Design the short line through which used alcohol runs from the bottom of a condenser to a hand-operated drain valve.

- From: ferrule socket facing down, its floor at (0, 0, 0), which is the datum. x points right, y rearward, z up; millimetres.
- To: ferrule socket facing left, its floor at (41, 52, -45).
- Both sockets take 6 mm tube, 15 mm deep, and grip only on a straight, round end.
- Contents: ethanol, methanol or isopropanol with dissolved CO2, at up to 1 bar. It flows by its own weight, about a third of a litre after each run.
- No pocket lower than the drain valve's socket.
- The tube is fitted to the condenser first; the valve is pushed onto its free end from the right.
- Production: 40 a year.

The sockets face down and left and are offset in all three directions, so the tube needs two bends: down 45 mm, rearward 52 mm, then right 41 mm into the valve. The whole drop comes first. Both level legs then lie at the height of the valve's socket, so no pocket lies below it, though a little alcohol stays in them.

With a bend radius of 15 mm, the end legs keep 30 and 26 mm of straight tube. The sockets take 15 mm of each, which leaves 15 and 11 mm free, so the ferrules sit on round tube clear of the bends. Between the bends 22 mm stays straight for the bender's clamp.

I use 6 x 1 mm tube in annealed 316L. It stands the alcohols, the ferrules bite into it, and the 1 mm wall bends at this radius without a mandrel. At 1 bar strength doesn't matter. The developed length is about 125 mm. It is passivated after bending.

The part in FreeCAD (millimetres):

```python
"""Sump tube."""

import math

import FreeCAD as App
import Part
from FreeCAD import Vector

FRAME_X = 203
PANEL_T = 2
BIG_TUBE_D = 6  # 6 mm tube
TUBE_WALL, TUBE_BEND = 1, 15
SOCKET_FLOOR = 10
CONDENSER_Z = 570
CONDENSER_BOTTOM_H = 33
SUMP_SEAT = 8
COUPLING_L = 16
CONDENSER_X, CONDENSER_Y = 118, -274
DRAIN_Y = -222
DRAIN_VALVE_Z = 474
DRAIN_BODY = 32

SUMP = [
    Vector(CONDENSER_X, CONDENSER_Y, CONDENSER_Z + SUMP_SEAT - CONDENSER_BOTTOM_H - COUPLING_L - SOCKET_FLOOR),
    Vector(FRAME_X - PANEL_T - DRAIN_BODY - SOCKET_FLOOR, DRAIN_Y, DRAIN_VALVE_Z),
]
SUMP_TUBE = [
    SUMP[0],
    Vector(CONDENSER_X, CONDENSER_Y, DRAIN_VALVE_Z),
    Vector(CONDENSER_X, DRAIN_Y, DRAIN_VALVE_Z),
    SUMP[1],
]


def pipe(corners, d, inside, radius):
    """A bent tube or hose, its origin at the first corner."""
    corners = [corner - corners[0] for corner in corners]
    edges = []
    start = corners[0]
    for before, corner, after in zip(corners, corners[1:], corners[2:]):
        u = (before - corner).normalize()
        v = (after - corner).normalize()
        half = u.getAngle(v) / 2
        trim = radius / math.tan(half)
        bend_start = corner + u * trim
        bend_middle = corner + (u + v).normalize() * (radius / math.sin(half) - radius)
        bend_end = corner + v * trim
        edges.append(Part.LineSegment(start, bend_start).toShape())
        edges.append(Part.Arc(bend_start, bend_middle, bend_end).toShape())
        start = bend_end
    edges.append(Part.LineSegment(start, corners[-1]).toShape())
    path = Part.Wire(edges)

    outer, bore = [
        path.makePipeShell([Part.Wire([Part.makeCircle(size / 2, corners[0], corners[1])])], True, False)
        for size in (d, inside)
    ]
    return outer.cut(bore)


d = BIG_TUBE_D

result = pipe(SUMP_TUBE, d, d - 2 * TUBE_WALL, TUBE_BEND)
Part.show(result)
```
